A track's front idler is held in a fork, and this crosspiece passes the idler's thrust to the track adjuster behind it.

1. The fork's two arms are plates 12 mm thick and 70 mm high. Their inner faces stand 77 mm either side of the centre line. They may be cut to suit, and are fitted from the sides.
2. The adjuster's plunger meets the rear face on the centre line. Its end is 50 mm across and has an M16 thread, 30 mm deep.
3. Thrust is 15 kN when reversing at the limit of grip. Allow 30 kN for shocks.
4. The idler's rim passes 30 mm ahead of the front face, and a bolt head must fit between.
5. It works in mud and water, and must come apart for repair.
6. We need 80 a year.

Thrust should not pass through small screws in shear, so the bar has a tenon at each end that bears in a slot in the arm. Each tenon is 22 mm high and 11 mm long, just under flush in the 12 mm arm. At 30 kN its face carries 15,000 / (22 × 11) = 62 MPa. Two M8 threads in each end, 48 mm apart, only keep the arms on.

The bar is 25 mm S355 plate. Bending is worst at the 17.5 mm centre hole: 15 kN × 83 mm / (52.5 × 25² / 6) = 228 MPa, below the steel's yield. The plunger's broad end reduces that further.

Because the tenons have the full plate thickness, one laser cut gives the whole outline. The end threads are then drilled and tapped. An M16 bolt through the middle holds the plunger.

CAD program (build123d, mm):

```python
"""Yoke bar, drawn lying on its front face: x runs across the track, y up and z to the rear."""

from functools import cache
from build123d import *

NEAR, FAR = -1, 1  # the bar's two ends
SIDES = (NEAR, FAR)
UP = (Align.CENTER, Align.CENTER, Align.MIN)
DOWN = (Align.CENTER, Align.CENTER, Align.MAX)
PITCH = {3: 0.5, 4: 0.7, 5: 0.8, 6: 1, 8: 1.25, 10: 1.5, 12: 1.75, 16: 2, 20: 2.5, 24: 3}  # ISO 261 coarse
CLEAR = {3: 3.4, 4: 4.5, 5: 5.5, 6: 6.6, 8: 9, 10: 11, 12: 13.5, 16: 17.5, 20: 22}  # ISO 273 medium
TRACK_PITCH = 72
STRAIGHT_LINKS = 22
WHEEL_X = STRAIGHT_LINKS * TRACK_PITCH / 2
YOKE_X, YOKE_T, YOKE_H, YOKE_BAR_T, YOKE_Y, YOKE_SCREWS, YOKE_TENON = -590, 12, 70, 25, 77, 48, 22


def sunk(diameter, depth):
    """A flat-bottomed hole under each location in hand."""
    Cylinder(diameter / 2, depth, align=DOWN, mode=Mode.SUBTRACT)


def tap_drill(size):
    return round(size - PITCH[size] + 0.001, 1)


def tapped(size, depth):
    """A blind tapped hole under each location in hand; the drill goes three pitches further."""
    sunk(size, depth)
    sunk(tap_drill(size), depth + 3 * PITCH[size])


def facing(point, way):
    """A location at point whose z points along way."""
    return Location(Plane(point, z_dir=way))


YOKE_HOLES = [(YOKE_X + YOKE_BAR_T / 2 + WHEEL_X, s * YOKE_SCREWS / 2) for s in SIDES]


@cache
def make_yoke_bar():
    with BuildPart() as part:
        Box(2 * YOKE_Y, YOKE_H, YOKE_BAR_T, align=UP)
        Box(2 * (YOKE_Y + YOKE_T - 1), YOKE_TENON, YOKE_BAR_T, align=UP)  # the tenons take the idler's thrust; the screws only keep the arms on
        Hole(CLEAR[16] / 2)
        with Locations(*[facing((s * YOKE_Y, y, YOKE_BAR_T / 2), (s, 0, 0)) for s in SIDES for _, y in YOKE_HOLES]):
            tapped(8, 16)
    return part.part


result = make_yoke_bar()
```
